- Idles between sun and ring in an 8:1 gearbox and pushes the carrier round. A box holds three, so 3,000 a year.
- Sun: 12 teeth, module 1, 20°, profile shift +0.4. Ring: 84 teeth, shift -0.4, tips on 82. The planet's axis is 24 mm from theirs.
- Play in each mesh 0.032; the box's backlash depends on it.
- Bearing: needle cage 16 x 22 x 20, whose needles roll directly in this part.
- Washers, 26 across, stand 20.2 apart on either side.
- Peak tooth load 1,330 N at the sun and as much at the ring, on opposite flanks. Contact pressure at the sun reaches about 1,200 MPa.
- Hardened flanks can be finished only by an outside firm.

With the sun at 12 teeth and 24 mm between centres, module 1 leaves 36 teeth. The sun's shift of +0.4 is answered by -0.4 here, which keeps the centre distance; the tips come to 37.2.

At 1,200 MPa the flanks need a hard case, and so does the bore, since it is the needles' outer race. I use 16MnCr5: turned, hobbed on its bore, case-hardened, ground in the bore and on both faces, then honed by an outside firm.

The width is 20, the same as the cage, so one pair of washers guides both with 0.1 on each side. Between the 22 bore and the 32.7 root circle the rim is 5.3 thick, over five modules, which suits teeth that are bent both ways every turn. The bore is ground to JS5, because any play in the needles shows up as backlash.

The part in CadQuery (millimetres):

```python
"""Planet gear."""

from math import acos, cos, hypot, pi, radians, sin, tan
import cadquery as cq

LEAD = 0.5  # lead-in chamfer
SMALL_LEAD = 0.3
CAGE_D = 22
CAGE_W = 20
MODULE, PRESSURE_ANGLE = 1, 20
PLANET_TEETH = 36
SHIFT = 0.4  # plus on the sun, minus on planets and ring
THINNING = 0.016  # off every tooth
PLANET_D = MODULE * (PLANET_TEETH + 2 - 2 * SHIFT)
PLANET_W = CAGE_W


def polar(r, degrees):
    return r * cos(radians(degrees)), r * sin(radians(degrees))


def half_tooth(r, teeth, shift, thinning):
    """Half the angle, in degrees, that an involute tooth takes at radius r."""
    alpha = radians(PRESSURE_ANGLE)
    roll = acos(MODULE * teeth / 2 * cos(alpha) / r)
    return ((pi / 2 + 2 * shift * tan(alpha) - thinning / MODULE) / teeth + tan(alpha) - alpha - tan(roll) + roll) * 180 / pi


def hobbed_gap(teeth, shift, z0, z1):
    """The gap between two teeth of an outer gear, about +X: involute flanks on a round root."""
    alpha, pitch_r = radians(PRESSURE_ANGLE), MODULE * teeth / 2
    root_r, past_r = pitch_r + MODULE * (shift - 1.25), pitch_r + MODULE * (shift + 1.1)
    form_r = hypot(pitch_r * cos(alpha), pitch_r * sin(alpha) - MODULE * (1 - shift) / sin(alpha))
    radii = [form_r + (past_r - form_r) * (k / 6) ** 1.5 for k in range(7)]
    flank = [polar(r, 180 / teeth - half_tooth(r, teeth, shift, THINNING)) for r in radii]
    other = [(x, -y) for x, y in flank]
    return (
        cq.Workplane("XY", origin=(0, 0, z0))
        .moveTo(*other[0])
        .threePointArc((root_r, 0), flank[0])
        .spline(flank[1:], includeCurrent=True)
        .lineTo(past_r + MODULE, 0)
        .lineTo(*other[-1])
        .spline(other[-2::-1], includeCurrent=True)
        .close()
        .extrude(z1 - z0)
    )


def cut_teeth(body, gap, teeth):
    """Cuts all gaps, with a tooth on +X."""
    tool = gap.val()
    gaps = (
        cq.Workplane("XY")
        .polarArray(0, 180 / teeth, 360, teeth)
        .eachpoint(lambda loc: tool.moved(loc))
    )
    return body.cut(gaps)


planet = (
    cq.Workplane("XY")
    .circle(PLANET_D / 2)
    .circle(CAGE_D / 2)
    .extrude(PLANET_W)
)
planet = planet.edges("%CIRCLE").edges(cq.selectors.RadiusNthSelector(-1)).chamfer(LEAD)
planet = planet.edges("%CIRCLE").edges(cq.selectors.RadiusNthSelector(0)).chamfer(SMALL_LEAD)
planet = cut_teeth(planet, hobbed_gap(PLANET_TEETH, -SHIFT, 0, PLANET_W), PLANET_TEETH)

result = planet
```
